Last body of a robot arm, between wrist and tool plate. Set z = 0 at the end face of the wrist's spigot, positive toward the tool; angles run from the connector.

- Wrist: spigot Ø51.96, from z 0 to −7.85; eight countersunk M2.5 × 8 enter it radially at −3.45, from 22.5°; Ø2.5 pin at −5.35, 0°. A ring of 58.4 bore slides over. The wrist's hub stands out of the spigot's end: Ø30 at z 0, Ø25 at 1.75, and in its middle a Ø12 collar up to 2.95.
- Circuit board: Ø47, underside at 5.5, three M2.5 × 5 on Ø40.6 from 60°; wires pass below its middle.
- Connector: M8 × 1, 5 mm tail, radial at z 11; its nut needs a 10 mm socket wrench.
- Force sensor: disc Ø58.92 × 5, underside at 20.25, free inside Ø47; six M2.5, 5 mm deep, on Ø53.4 from 30°, and a Ø2.5 pin at 180°.
- Tool plate: Ø63, from 28.75. A seal fills the last 0.8 mm before it.

Load: 12 N m from the wrist's drive, and up to 23 N m for a moment when its brake catches. Splash-proof. 2,000 a year.

The main seats are round and share one axis, so the piece is turned from 6061 tube, drilled, tapped and anodised. A casting would need the same seats machined again.

The outside is Ø63, flush with the tool plate, and ends at z 27.95 to leave the seal its gap. Inside, the bore steps down toward the wrist. Ø59 centres the sensor, Ø48 gives the board room, and a ledge with a 35 mm hole carries the board, clears the wrist's hub and lets the wires through. The ledge is 5 mm thick, enough for the board's screws.

Between Ø48 and the outside, 7.5 mm of wall takes the sensor's threads. The load enters there, so the 2 mm wall round the sensor only shields it and holds the seal.

At the connector a flat is milled 2.5 mm deep. It seats the nut, gives its wrench 15.5 mm, and leaves 5 mm of wall for the M8 thread. The wrist collar is 3.2 mm thick, with countersunk holes and an open slot for the pin.

CAD program (FreeCAD, mm):

```python
"""Tool housing."""

import FreeCAD as App
import Part
from FreeCAD import Vector
from math import cos, hypot, radians, sin, tan

TOOL_REACH = 92.1
LEAD_IN = 0.5
EDGE = 0.3
PITCH = {2: 0.4, 2.5: 0.45, 3: 0.5, 4: 0.7, 5: 0.8, 6: 1}
CLEARANCE = {2: 2.4, 2.5: 2.9, 3: 3.4, 4: 4.5, 5: 5.5, 6: 6.6}
SUNK_HEAD = {2.5: (5.6, 1.5), 3: (6.72, 2), 4: (8.96, 2.5)}  # diameter, key
SUNK_BY = 0.2
KEY_PIN = (2.5, 6, 2.5)  # diameter, length, below the end of a collar; it clocks each connection
KEY_SLOT = (KEY_PIN[0] + 0.02, KEY_PIN[2] + 0.5)  # wide, deep to the centre of its round end
COLLAR_LAP = 1.5  # a collar reaches so far into the mouth of the joint before it


class Size:
    """One joint size of the arm. Most heights here are measured inside the joint; the housing itself is drawn on the brief's z = 0."""

    def __init__(s, out, band, screw, collar, spigot, ring_screws):
        s.screw = screw
        s.collar = collar
        s.spigot = spigot
        s.ring_screws = ring_screws
        s.collar_height = band + COLLAR_LAP
        s.ring_z = band - SUNK_HEAD[screw][0] / 2 - 0.1
        s.flange_end = -out - band


SMALL = Size(out=44, band=6.35, screw=2.5, collar=58.4, spigot=52, ring_screws=8)
TOOL_D = 63
TOOL_LENGTH = TOOL_REACH + SMALL.flange_end
TOOL_PLATE = 13
TOOL_GAP = 0.8
TOOL_PLATE_Z = TOOL_LENGTH - TOOL_PLATE
TOOL_SOCKET = (29, 11)  # seat of the M8 socket: radius, height
TOOL_FLAT = 15.5  # takes a 10 mm socket wrench, ISO 2725-1
TOOL_LEDGE = (35, 5.5)  # bore, height
TOOL_ROOM = 48
TOOL_BOARD_CIRCLE = 40.6
FLEXURE_D = 59
FLEXURE_THICK = 5
FLEXURE_Z = TOOL_PLATE_Z - FLEXURE_THICK - 3.5
FLEXURE_CIRCLE = 53.4
FLEXURE_SCREW = 10
FLEXURE_KEY = 180  # angle of the pin that clocks the flexure


def polar(r, angle, z=0):
    return Vector(r * cos(radians(angle)), r * sin(radians(angle)), z)


def spaced(count, start=0):
    return [start + k * 360 / count for k in range(count)]


def corners(section):
    """(radius, z) of a closed turned section of (diameter, z) or (diameter, z, chamfer) points."""
    plain = [(p[0] / 2, p[1]) for p in section]
    points = []
    for k, (r, z) in enumerate(plain):
        if len(section[k]) == 2:
            points.append((r, z))
            continue
        for r1, z1 in (plain[k - 1], plain[(k + 1) % len(plain)]):
            part = section[k][2] / hypot(r1 - r, z1 - z)
            points.append((r + (r1 - r) * part, z + (z1 - z) * part))
    return points


def turned(section):
    points = [Vector(r, 0, z) for r, z in corners(section)]
    face = Part.Face(Part.makePolygon(points + points[:1]))
    return face.revolve(Vector(0, 0, 0), Vector(0, 0, 1), 360)


def blind_hole(d, depth, drill_d, drill_depth):
    """A tapped or reamed hole from z = 0 downward, with the drilled hole beyond it."""
    point = drill_d / 2 / tan(radians(59))
    return turned([(0, -drill_depth - point), (drill_d, -drill_depth), (drill_d, -depth), (d, -depth), (d, 1), (0, 1)])


def tap_depths(d, reach):
    """Depths of the thread and of the drilled hole for a screw that reaches so far in."""
    return round(reach + 1.7 * PITCH[d], 1), round(reach + 3.5 * PITCH[d], 1)


def tapped(d, reach):
    thread, drilled = tap_depths(d, reach)
    return blind_hole(d, thread, d - PITCH[d], drilled)


def countersunk(d, depth):
    head, hole = SUNK_HEAD[d][0] + 2 * SUNK_BY, CLEARANCE[d]
    return turned([(0, -depth), (hole, -depth), (hole, (hole - head) / 2), (head + 2, 1), (0, 1)])


def radial(r, angle, z):
    """A place on a cylinder whose z points outward."""
    return App.Placement(polar(r, angle, z), App.Rotation(Vector(0, 0, 1), polar(1, angle)))


def ring_angles(s):
    return spaced(s.ring_screws, 180 / s.ring_screws)


def collar_section(s):
    """From the shoulder on z = 0 over the collar and down its bore."""
    return [(s.collar, 0), (s.collar, s.collar_height, EDGE), (s.spigot, s.collar_height, LEAD_IN), (s.spigot, -0.5)]


def collar_holes(s):
    """The countersunk holes of a collar that points down, and the open slot for the spigot's pin."""
    hole, (wide, deep) = countersunk(s.screw, (s.collar - s.spigot) / 2 + 1), KEY_SLOT
    x, y = s.spigot / 2 - 1, wide / 2
    bottom, top = -s.collar_height - deep, -s.collar_height + deep
    left, right = Vector(x, -y, top), Vector(x, y, top)
    sides = Part.makePolygon([right, Vector(x, y, bottom), Vector(x, -y, bottom), left])
    end = Part.Arc(left, Vector(x, 0, top + y), right).toShape()
    slot = Part.Face(Part.Wire(sides.Edges + [end])).extrude(Vector((s.collar - s.spigot) / 2 + 2, 0, 0))
    return [slot, *[hole.transformed(radial(s.collar / 2, a, -s.ring_z).toMatrix()) for a in ring_angles(s)]]


KEY_HOLE = (KEY_PIN[0] - 0.02, KEY_PIN[1] / 2, KEY_PIN[0] - 0.2, KEY_PIN[1] / 2 + 0.5)  # diameters and depths, reamed and drilled
TOOL_HOUSING_SECTION = [*[(d, -z, *edge) for d, z, *edge in collar_section(SMALL)[::-1]], (TOOL_D, 0, EDGE),
                        (TOOL_D, TOOL_PLATE_Z - TOOL_GAP),
                        (FLEXURE_D, TOOL_PLATE_Z - TOOL_GAP, EDGE), (FLEXURE_D, FLEXURE_Z), (TOOL_ROOM, FLEXURE_Z),
                        (TOOL_ROOM, TOOL_LEDGE[1]),
                        TOOL_LEDGE, (TOOL_LEDGE[0], 0.5)]
TOOL_BOARD_SCREWS = spaced(3, 60)
FLEXURE_SCREWS = spaced(6, 30)

socket_r, socket_z = TOOL_SOCKET
cuts = collar_holes(SMALL)
cuts.append(Part.makeBox(5, 40, TOOL_FLAT, Vector(socket_r, -20, socket_z - TOOL_FLAT / 2)))
cuts.append(Part.makeCylinder(4, 8 + 1, Vector(socket_r - 8, 0, socket_z), Vector(1, 0, 0)))
for a in TOOL_BOARD_SCREWS:
    cuts.append(Part.makeCylinder(2.5 / 2, TOOL_LEDGE[1] + 1, polar(TOOL_BOARD_CIRCLE / 2, a)))
flexure_hole = tapped(2.5, FLEXURE_SCREW - FLEXURE_THICK)
for a in FLEXURE_SCREWS:
    cuts.append(flexure_hole.translated(polar(FLEXURE_CIRCLE / 2, a, FLEXURE_Z)))
cuts.append(blind_hole(*KEY_HOLE).translated(polar(FLEXURE_CIRCLE / 2, FLEXURE_KEY, FLEXURE_Z)))

housing = turned(TOOL_HOUSING_SECTION).cut(cuts)

result = housing
Part.show(result)
```
